Sixteen tools stand radially in a turning disc, and some have a flat driving tang, 8 mm thick, pointing at the disc's axis. Only the tool at the working place is driven. Your part keeps all the others from twisting, and hands each tang to the driver and back.

Datum: the tool plane, square to the disc's axis.
- The tangs lie in this plane and end outside radius 125 mm.
- Driver: 30 mm across, turning on a radius at 0°, up to radius 133 mm.
- Carrier: four arms with flat seats 20 mm ahead of the plane, and holes for M6 screws on a 253 mm circle, from 45°.
- Room: inside the disc's 270 mm cavity, outside a gear head that stays within 228 mm.

The driver may stop slightly off angle. Greased, with some coolant. 200 a year.

A standing ring with a groove round its outside lets every tang slide past while it holds its angle. It is 266 outside, 2 clear of the cavity, and 240 inside. The groove is 8.4 wide, 0.2 a side for the 8 tang, and its floor lies at radius 125. That leaves 5 of ring beneath it.

The ring is 40 wide, so the groove's middle stands 20 from the seat. Four M6 threads, 10 deep, end short of the groove.

At the working place a 31 hole lets the driver through. On both sides of it the groove opens by 1.2 a side over 12, so a tang still finds its way in when the driver stops a little off.

The tangs rub at each change. The ring is turned from 42CrMo4, and the groove is nitrided, which hardens it with little distortion, and then ground from the seat.

The model, in FreeCAD:

```python
"""Guide ring. Its groove keeps the idle holders' tangs in line with the dog's slot.
Origin: on the disc's axis, in the plane of the seats. The tool plane lies at z = 20, and the dog, which is the driver, on +x."""

import math

import FreeCAD as App
import Part
from FreeCAD import Vector

TOOL_R = 0.5
PITCH = {3: 0.5, 4: 0.7, 5: 0.8, 6: 1, 8: 1.25, 10: 1.5, 12: 1.75}
RIGHT = Vector(1, 0, 0)
UP = Vector(0, 0, 1)
DOG_D = 30
TANG_W = 8
TANG_PLAY = 0.4
TANG_R = 125
GUIDE_OD, GUIDE_ID, GUIDE_W, GUIDE_PCD = 266, 240, 40, 253
GUIDE_SLOT, GUIDE_FLARE, GUIDE_FLARE_S = TANG_W + TANG_PLAY, (12, 1.2), 122  # leads a tang from the dog into the groove: length, and width a side; its floor
GUIDE_TAP = (6, 10)


def circle(pcd, count, start=0, z=0):
    """Places on a bolt circle of a round piece."""
    angles = [math.radians(start + 360 * k / count) for k in range(count)]
    return [Vector(pcd / 2 * math.cos(a), pcd / 2 * math.sin(a), z) for a in angles]


GUIDE_BOLTS = (GUIDE_PCD, 4, 45)
length, wide = GUIDE_FLARE
GROOVE_FLARE = [(GUIDE_SLOT / 2 + k * wide, DOG_D / 2 - (k - 1) * length) for k in (-1, 2)]  # one flared flank of the guide ring's groove


def turned(edges):
    """Revolves a closed half section about z."""
    return Part.Face(Part.Wire(edges)).revolve(Vector(0, 0, 0), UP, 360)


def drill(places, *steps):
    """Stepped holes of (diameter, depth); the last step ends in the drill's point."""
    points, top = [Vector(0, 0, 0)], 0
    for d, depth in steps:
        points += [Vector(d / 2, 0, top), Vector(d / 2, 0, depth)]
        top = depth
    points += [Vector(0, 0, top + 0.3 * steps[-1][0]), points[0]]
    tool = turned(Part.makePolygon(points).Edges)
    return [tool.translated(place) for place in places]


def tap(places, d, depth):
    return drill(places, (d, depth), (round(d - PITCH[d] + 0.01, 1), depth + 3 * PITCH[d]))


near, far = [(GUIDE_W + side * GUIDE_SLOT) / 2 for side in (-1, 1)]
inner, outer = GUIDE_ID / 2, GUIDE_OD / 2

# Half section, from the groove's far flank round to its near flank
outline = Part.makePolygon([Vector(r, 0, z) for r, z in (
    (TANG_R + TOOL_R, far), (outer - 0.5, far), (outer, far + 0.5),
    (outer, GUIDE_W - 1), (outer - 1, GUIDE_W), (inner, GUIDE_W),
    (inner, 0), (outer - 0.5, 0), (outer, 0.5),
    (outer, near - 0.5), (outer - 0.5, near), (TANG_R + TOOL_R, near))])

# Groove floor with its rounded corners
bend = TOOL_R * (1 - math.sqrt(0.5))
near_corner = Part.Arc(Vector(TANG_R + TOOL_R, 0, near),
                       Vector(TANG_R + bend, 0, near + bend),
                       Vector(TANG_R, 0, near + TOOL_R)).toShape()
floor = Part.LineSegment(Vector(TANG_R, 0, near + TOOL_R), Vector(TANG_R, 0, far - TOOL_R)).toShape()
far_corner = Part.Arc(Vector(TANG_R, 0, far - TOOL_R),
                      Vector(TANG_R + bend, 0, far - bend),
                      Vector(TANG_R + TOOL_R, 0, far)).toShape()
ring = turned(outline.Edges + [near_corner, floor, far_corner])

# Clearance for the dog
ring = ring.cut(Part.makeCylinder((DOG_D + 1) / 2, 20, Vector(outer + 1 - 20, 0, GUIDE_W / 2), RIGHT))

# Flares on both sides of the dog
for side in (-1, 1):
    corners = GROOVE_FLARE[::-1] + [(-x, y) for x, y in GROOVE_FLARE]
    points = [Vector(GUIDE_FLARE_S, side * y, GUIDE_W / 2 + x) for x, y in corners]
    flare = Part.Face(Part.makePolygon(points + points[:1])).extrude(RIGHT * (outer - GUIDE_FLARE_S))
    flare = flare.makeFillet(TOOL_R, [e for e in flare.Edges if e.CenterOfMass.x < GUIDE_FLARE_S + 0.01])
    ring = ring.cut(flare)

for hole in tap(circle(*GUIDE_BOLTS), *GUIDE_TAP):
    ring = ring.cut(hole)

result = ring.removeSplitter()
Part.show(result)
```
